Users of a handling robot plug their gripper's air and signals in at the elbow. One bracket should hold these outlets and also take some of the knocks that come from the front toward a motor below them.

- Mount: a machined pad on the elbow's side, 58 × 72 mm, with four M6 threads on 36 × 50 mm, the longer pitch upright. Its centre is the datum.
- Outlets, all facing forward along the forearm: two M14 × 1 bulkhead unions with 19 mm hexagons, and one round connector with a 40 mm square flange, a 29 mm body and four M3 screws on 31 mm.
- Motor: its axis is 130 mm behind the datum and 210 mm below. Its round end, 80 mm across, stands 30 mm out past the pad.
- Room: 100 mm out from the pad.
- Hoses tug at the outlets; coolant mist.
- 1,500 pieces yearly.

The pad faces sideways and the outlets forward, so one right-angle bend makes the bracket. I cut it by laser from 3 mm mild steel, bend it once and powder-coat it black.

The wall that stands out is 146 mm long and ends 81 mm from the pad. The unions' 14.5 mm holes are 34 mm apart, which leaves about 12 mm between the hexagons' corners for a spanner. The connector's 30 mm hole is 48 mm further on. Its M3 threads are cut in the sheet itself, which holds six turns, so no nuts are needed behind it.

The flat part goes on downward past the pad as a tongue, to 234 mm below the datum. Its rear edge lies 40 mm ahead of the motor's round end, so it meets knocks from the front first, down past the motor's axis. The outer 27 mm of that end stays bare.

The model, in CadQuery:

```python
"""Outlet plate. The origin is the datum, on the pad's face; x runs forward, y down and z out from the pad."""

import math
import cadquery as cq


def grid(us, vs):
    return [(u, v) for u in us for v in vs]


CLEAR = {3: 3.4, 4: 4.5, 5: 5.5, 6: 6.6, 8: 9, 10: 11, 12: 13.5, 16: 17.5, 20: 22}  # ISO 273
OUTLET_SPOTS = grid((-18, 18), (-25, 25))
SHEET = 3
BEND = 3  # inside radius

AIR_D, USER_D, USER_SPOTS = 14.5, 30, grid((-15.5, 15.5), (-15.5, 15.5))
OUTLET_EDGE, OUTLET_AIR, OUTLET_USER = 30, [(34, 46), (68, 46)], (116, 44)
OUTLET_WALL = [(0, 0), (146, 0), (146, 75, 8), (0, 75, 8)]
OUTLET = [(OUTLET_EDGE, -126), (OUTLET_EDGE, 30, 4), (52, 50, 20), (66, 120, 120), (44, 180, 120), (0, 230, 30), (-50, 234, 8), (-46, 120, 30), (-34, -126, 10)]


def outline(workplane, points):
    """Draws a closed outline from a sharp first corner; a corner's third number is its radius."""
    sides = workplane.moveTo(*points[0])
    for before, here, after in zip(points, points[1:], points[2:] + points[:1]):
        if len(here) == 2:
            sides = sides.lineTo(*here)
            continue
        at, size = cq.Vector(*here[:2]), here[2]
        back = (cq.Vector(*before[:2]) - at).normalized()
        on = (cq.Vector(*after[:2]) - at).normalized()
        half = back.getAngle(on) / 2
        run = size / math.tan(half)
        start, end = at + back * run, at + on * run
        middle = at + (back + on).normalized() * (size / math.sin(half) - size)
        sides = sides.lineTo(start.x, start.y).threePointArc((middle.x, middle.y), (end.x, end.y))
    return sides.close()


plate = (
    outline(cq.Workplane("XY"), OUTLET)
    .pushPoints(OUTLET_SPOTS).circle(CLEAR[6] / 2)
    .extrude(SHEET)
)

# The bend, along the plate's edge from y = 20 to y = -126
outer = BEND + SHEET
diagonal = math.sqrt(0.5)
bend = (
    cq.Workplane("XZ", origin=(OUTLET_EDGE, 20, 0))
    .moveTo(0, 0)
    .threePointArc((outer * diagonal, outer - outer * diagonal), (outer, outer))
    .lineTo(BEND, outer)
    .threePointArc((BEND * diagonal, outer - BEND * diagonal), (0, SHEET))
    .close()
    .extrude(146)
)

# The wall: u runs along -y, v along z, and its thickness goes inward
wall_plane = cq.Plane(origin=(OUTLET_EDGE + outer, 20, outer), xDir=(0, -1, 0), normal=(-1, 0, 0))
wall = (
    outline(cq.Workplane(wall_plane), OUTLET_WALL)
    .pushPoints(OUTLET_AIR).circle(AIR_D / 2)
    .pushPoints([OUTLET_USER]).circle(USER_D / 2)
    .pushPoints([(OUTLET_USER[0] + u, OUTLET_USER[1] + v) for u, v in USER_SPOTS]).circle(3 / 2)
    .extrude(SHEET)
)

result = plate.union(bend).union(wall)
```
